Two of these form the long sides of a frame, and a hand-pushed printer is steered between their inner edges. Measure from the end at the fixed bar. There the strip lies on a flat seat with two M3 threads, 4.5 mm in and 9 mm apart across it. The other end bar slides. Its arm below the strip is 18 mm wide, and the lock above leaves 1.2 mm over that arm. A tie 1.5 mm thick joins lock and arm through the strip's centreline. It comes as near as 173.5 mm, and must slide off the free end at 257 mm. That end is flush with the sliding arm when the bars stand 257 mm apart, and stands out up to 33 mm past the sliding bar when the frame is set shorter. The free span begins at 15 mm and is up to 222 mm long. A side thrust of 20 N there may bend the strip by 0.3 mm at most. Dry use, bare hands. We need 100 a year.

The strip has to be thin enough for the lock and stiff sideways, so I lay a flat band on its face: 1 mm of 301 spring steel, 18 mm wide like the arm, 257 mm long. A slit 1.8 mm wide starts at 173.5 mm and runs out through the free end, so the 1.5 mm tie can travel and slide off.

The slit leaves two legs of 8.1 mm, but only over the last 63 mm of the free span. A solid strip would bend by 20 x 222³ / (48 x 190,000 x 486) = 0.05 mm, and the legs add about 0.02 mm.

Hard sheet is cut well by laser, with no tool to pay for. Two 3.4 mm holes take the M3 screws. Hands and printer rub along the cut edge, so it gets a 0.2 mm chamfer on both faces. Its corners are rounded to 0.5 mm, save the two at the slit's inner end, which stay square, and the two outer ones at the free end. There 0.5 mm would be too sharp, as that end can stand out 33 mm past the sliding bar, where bare hands meet it, so these two are rounded to 3 mm.

The part in CadQuery (millimetres):

```python
"""Strip. Its origin is in the middle of the underside; the end at the fixed bar is at x = -128.5."""

import cadquery as cq

STRIP_HALF = 128.5
STRIP_W = 18
STRIP_T = 1
STRIP_BREAK = 0.2  # chamfer of the cut edge, on both faces
FREE_END_R = 3  # outer corners of the free end, where bare hands meet it
STRIP_SCREW_X, STRIP_SCREW_PITCH, CLEAR_M3 = 124, 9, 3.4
SLIT_W, SLIT_FROM = 1.8, 45

slit = (
    cq.Workplane("XY", origin=(SLIT_FROM, 0, 0))
    .box(STRIP_HALF, SLIT_W, STRIP_T, centered=(False, True, False))
)

strip = (
    cq.Workplane("XY")
    .box(2 * STRIP_HALF, STRIP_W, STRIP_T, centered=(True, True, False))
    .cut(slit)
)
strip = (
    strip.edges("|Z")
    .filter(lambda e: e.Center().x > STRIP_SCREW_X and abs(e.Center().y) > SLIT_W)
    .fillet(FREE_END_R)
)
strip = (
    strip.edges("|Z")
    .filter(
        lambda e: e.Center().x < -STRIP_SCREW_X
        or (e.Center().x > STRIP_SCREW_X and abs(e.Center().y) < SLIT_W)
    )
    .fillet(0.5)
)
strip = strip.faces("|Z").edges().chamfer(STRIP_BREAK)
strip = (
    strip.faces(">Z")
    .workplane(origin=(-STRIP_SCREW_X, 0, STRIP_T))
    .rarray(1, STRIP_SCREW_PITCH, 1, 2)
    .hole(CLEAR_M3)
)

result = strip
```
